Design the plate that carries a robot joint's drive board and leads its heat into the housing. Underside is z = 0; angles count from the side port.

- Housing: 71 mm inside radius. Six flat bosses from radius 56.5 outward, with M3 threads on radius 60 at 30° and every 60°; studs clamp the plate there.
- Board: three M2.5 screws on radius 64 at 76°, 196° and 312°; two 2 mm dowels on radius 64 at 20° and 160°.
- Transistor pads, 6 × 24 mm, at x = 32 and 45, y = −11: solid metal below.
- Bearing 32 × 4 mm on the axis, underside at z = 1, round a 25 mm turning tube.
- Solenoid: M6 nose 4 mm long, radius 57, 120°.
- Sensor 6 × 6 mm looks through at radius 25, 120°.
- Wires pass at 0° outside radius 67, 12 mm wide, and at 240° outside radius 64, 9 mm wide.
- 6,000 a year.

Heat has to cross from the pads to the bosses at the edge, so I want one flat, thick piece of aluminium. Sheet of 5052-H32, 4 mm thick, also matches the solenoid's nose, which then ends flush with the underside.

The outline is a disc of 69 mm radius, 2 mm clear of the housing. Two notches run out to its edge, so wires can be laid in from the side: 14 mm wide at 0° and 10 mm at 240°. A 10 mm window lets the sensor through with its 8.5 mm diagonal. The area under the pads stays whole.

Cutting gives the outline. The bearing seat is bored afterwards to 32.05 mm, as the bearing is bonded in and steadies the tube. A 1 mm lip with a 30 mm hole carries it.

Clearance holes of 3.2 mm take the studs. The holes for board screws and solenoid are tapped, and two 2 mm holes take the dowels.

CAD program (build123d, mm):

```python
"""Large cooling plate."""

import math
from dataclasses import dataclass
from build123d import *

BOND = 0.05
KEYHOLE = {  # thread: wide end, slot, twist, rim, gap for the spanner, screw length, thread depth, depth of the port's ring
    3: (6.8, 3.4, 8, 2.5, 4.5, 10, 8.2, 10.2),
    4: (8.5, 4.5, 9, 3, 5, 12, 10.2, 12.7),
    6: (12, 6.6, 10, 3.5, 6.5, 16, 14.2, 17.3),
}
COUPLING_SCREWS = 10
SPIGOT = 5
SEAM_STEP = 1.7  # both lands lie this far under the housing's skin


@dataclass(frozen=True)
class Coupling:
    """Ten hexagon screws in a port, and the keyhole rim that twists under their heads. z = 0 is the port's face, +x the alignment screw."""

    port: float
    rim_d: float
    circle: float
    pilot: float
    m: int
    bore: float = 0  # of a tube's end ring
    thicker: float = 0  # added to the rim
    shallower: float = 0  # taken off the threads, where the gear's grease room lies behind them

    def __post_init__(self):
        wide, slot, twist, rim, gap, screw, depth, ring = KEYHOLE[self.m]
        rim += self.thicker
        depth -= self.shallower
        vars(self).update(wide=wide, slot=slot, rim=rim, gap=gap, screw=screw, depth=depth, neck=rim + gap, ring=ring,
                          twist=math.degrees(2 * twist / self.circle), angles=[(k + 0.5) * 360 / COUPLING_SCREWS for k in range(COUPLING_SCREWS)])


LARGE_SEAM = Coupling(port=147, rim_d=150, circle=134, pilot=120, m=6)
BEARING_WIDTH = 7
BEARING_LIP = 1.5
CLIP = 0.8
SHAFT_SEAL = 4
GREASE_WEB = 1.2
LINING = 1
LINING_WIDTH = 5
SPRING_CONE = 0.15
STAR, LINING_CLEAR = 2, 0.8
PIN_LENGTH = 12
PIN_CLEAR = 0.8
ROD_D = 2
GUIDE_LENGTH = 10
SOLENOID_NOSE = 6
BOSS = 12
GUARD = (20, 3, 8)  # the wall between brake star and motor leads: wide, thick, high
PLATE, SPACER, BOARD = 4, 3.5, 1.6
LEAD_HOLE = 10
WINDOW = 10
WIRE_NOTCH = 14
CHIP = 1
MAGNET_GAP = 0.5
MAGNET_RING = 3.5
RING_SHIM = 1
BOARD_DOWEL = 2
BOARD_DOWEL_ANGLES = (160, 20)


@dataclass(frozen=True)
class Size:
    """One size of joint. z runs from the output to the lid, x out of the side port; the two axes cross at the origin."""

    name: str
    d: float
    out: float  # output face
    seam: Coupling
    rim: float  # where the slanted lid seat crosses the axis
    slant: float
    top: float
    saddle: float  # the lid's skirt keeps this far from the side port's axis
    post_r: float
    post_angles: tuple
    pillar: float
    wall: float
    hub: float
    gear: tuple  # frame size, outside, screw circle, thread, length, bearing width, brim, screw length
    spline: tuple  # flexspline; circular spline's outside, width, screw circle, screw length
    motor: tuple  # outside, bore, stack, winding head, slots, poles
    shelf: float
    tube: float
    tube_bearing: float
    brake_angle: float
    lead_angle: float
    key_angle: float  # from here a straight key reaches both encoders' set screws
    tie_posts: tuple  # the pillars that take the wires from the side port and from the wire tube
    clutch: tuple  # a disc spring's thickness, free height and N as fitted
    star: tuple  # the brake star's spokes: number, root, tip, fillet
    board_angles: tuple
    bridge: tuple  # a power transistor's length, how far it lies from the motor socket; that socket's pins a phase, radius and angle

    def __post_init__(self):
        s = vars(self)
        s.update(zip(("frame", "gear_d", "gear_circle", "m", "gear_length", "race", "brim", "gear_screw"), self.gear))
        s.update(zip(("flex_d", "spline_d", "spline_width", "spline_circle", "output_screw"), self.spline))
        s.update(zip(("stator_d", "stator_bore", "stack", "winding", "slots", "poles"), self.motor))
        s.update(zip(("fet", "fet_x", "phase_pins"), self.bridge))
        s.update(seam_land=self.d - 2 * SEAM_STEP, tube_bore=self.tube - 3, tube_start=-self.out - SPIGOT - 1)
        s.update(shaft_bore=self.tube + 2, tail=self.tube + 6, journal=self.tube + 10, cam_seat=self.tube + 12, rotor_seat=self.tube + 15, bearing=self.tube + 22)
        s.update(disc_d=self.tube + 32, ring_d=self.tube + 14, room_r=self.d / 2 - self.wall, pin_r=self.stator_d / 2 + 3)
        s.update(plate_r=self.room_r - 2, board_r=self.room_r - 2.5, screw_r=self.room_r - 7, optic_r=self.disc_d / 2 - 3.5, chip_r=self.tube / 2 + 5)
        s.update(star_r=self.pin_r - ROD_D / 2 - 0.5, lining_d=self.tail + 2 * LINING_WIDTH, seal_land=self.cam_seat + 3, ring_seat=self.tube - 1)
        s.update(boss_r=self.star_r + 1, tie_angles=[self.post_angles[k] for k in self.tie_posts])
        s.update(notch_r=self.room_r - 5, lead_way=(self.room_r + self.boss_r + GUARD[1]) / 2, gear_start=15 * (len(self.post_angles) != 4))
        s.update(power_r=0.72 * self.board_r, bus_r=0.48 * self.board_r, socket_angles=[a + 32 for a in self.tie_angles])
        s.update(motor_socket=polar(*self.bridge[3:])[:2], brake_socket=(0.64 * self.board_r, self.brake_angle + 30))
        s.update(front=self.seam.neck - self.out, spline_z=self.hub - self.out)
        s.update(seat=self.spline_z + self.gear_length)
        s.update(race_z=self.seat - self.brim - self.race, stack_z=self.seat + 1 + self.winding)
        s.update(bulkhead=self.stack_z + self.stack + self.winding + 1, lead_floor=self.stack_z + self.stack + 0.5, seal_z=self.seat - GREASE_WEB - SHAFT_SEAL)
        s.update(bearing_z=self.bulkhead + 2, bearing_top=self.bulkhead + 2 + BEARING_WIDTH)
        s.update(back=self.bearing_top + BEARING_LIP)
        s.update(star_z=self.back + LINING_CLEAR + LINING, plate_z=self.back + BOSS)
        s.update(spring_z=self.star_z + STAR + LINING, clip_z=self.star_z + STAR + LINING + 3 * (self.clutch[0] + SPRING_CONE), guide_z=self.star_z - PIN_CLEAR - GUIDE_LENGTH)
        s.update(disc_z=self.clip_z + CLIP, shaft_end=self.plate_z - 1, pin_z=self.star_z - PIN_CLEAR - PIN_LENGTH, board_z=self.plate_z + PLATE + SPACER)
        s.update(ring_z=self.board_z + BOARD + CHIP + MAGNET_GAP, boss_z=self.plate_z + PLATE + self.pillar)
        s.update(tube_end=self.ring_z + MAGNET_RING + RING_SHIM, code_hub=self.shaft_end - self.disc_z)


LARGE = Size("Large", d=151, out=89.3, seam=LARGE_SEAM, rim=48, slant=20, top=87, saddle=79, post_r=60, post_angles=(30, 90, 150, 210, 270, 330), pillar=40, wall=4.5, hub=14.5,
             gear=(32, 142, 132, 5, 42, 23, 4, 40), spline=(82, 110, 14, 100, 25), motor=(108, 76, 26, 7, 18, 16), shelf=13, tube=25, tube_bearing=32,
             brake_angle=120, lead_angle=240, key_angle=165, tie_posts=(0, 2), clutch=(0.6, 1.45, 280), star=(3, 13, 2.5, 5), board_angles=(76, 196, 312), bridge=(6, 6.2, 2, 40, -16))


def polar(r, angle, z=0):
    return (r * math.cos(math.radians(angle)), r * math.sin(math.radians(angle)), z)


def half_section(outside, inside=None):
    """The sketch that revolves into a round piece."""
    inside = inside or [(0, outside[0][1]), (0, outside[-1][1])]
    with BuildSketch(Plane.XZ) as sketch:
        Polygon(*[(-d / 2, z) for d, z in inside + outside[::-1]], align=None)
    return sketch.sketch


def notched_disc(s, r, more=()):
    """A disc with notches (radius, angle, width) that run out to its edge: one for the port's wires, one for the motor's."""
    with BuildSketch() as disc:
        Circle(r)
        for at, angle, width in [(s.notch_r + WIRE_NOTCH / 2 - 3, 0, WIRE_NOTCH), (s.lead_way, s.lead_angle, LEAD_HOLE), *more]:
            with Locations(polar(at + r / 2, angle)):
                SlotCenterToCenter(r, width, rotation=angle, mode=Mode.SUBTRACT)
    return disc.sketch


def plate_blank(s):
    with BuildSketch() as blank:
        add(notched_disc(s, s.plate_r))
        Circle(s.tube_bearing / 2 - 1, mode=Mode.SUBTRACT)
        with Locations(polar(s.optic_r, s.brake_angle)):
            Circle(WINDOW / 2, mode=Mode.SUBTRACT)
    return blank.sketch


s = LARGE

seat = s.tube_bearing + BOND
with BuildPart() as plate:
    extrude(plate_blank(s), PLATE)
    revolve(half_section([(seat, 1), (seat, PLATE - 0.3), (seat + 0.6, PLATE)]), Axis.Z, mode=Mode.SUBTRACT)
    with Locations(*[polar(s.post_r, a) for a in s.post_angles]):
        Hole(1.6)
    with Locations(*[polar(s.screw_r, a) for a in s.board_angles]):
        Hole(1.25)
    with Locations(*[polar(s.screw_r, a) for a in BOARD_DOWEL_ANGLES]):
        Hole(BOARD_DOWEL / 2)
    with Locations(polar(s.pin_r, s.brake_angle)):
        Hole(SOLENOID_NOSE / 2)

result = plate.part
```
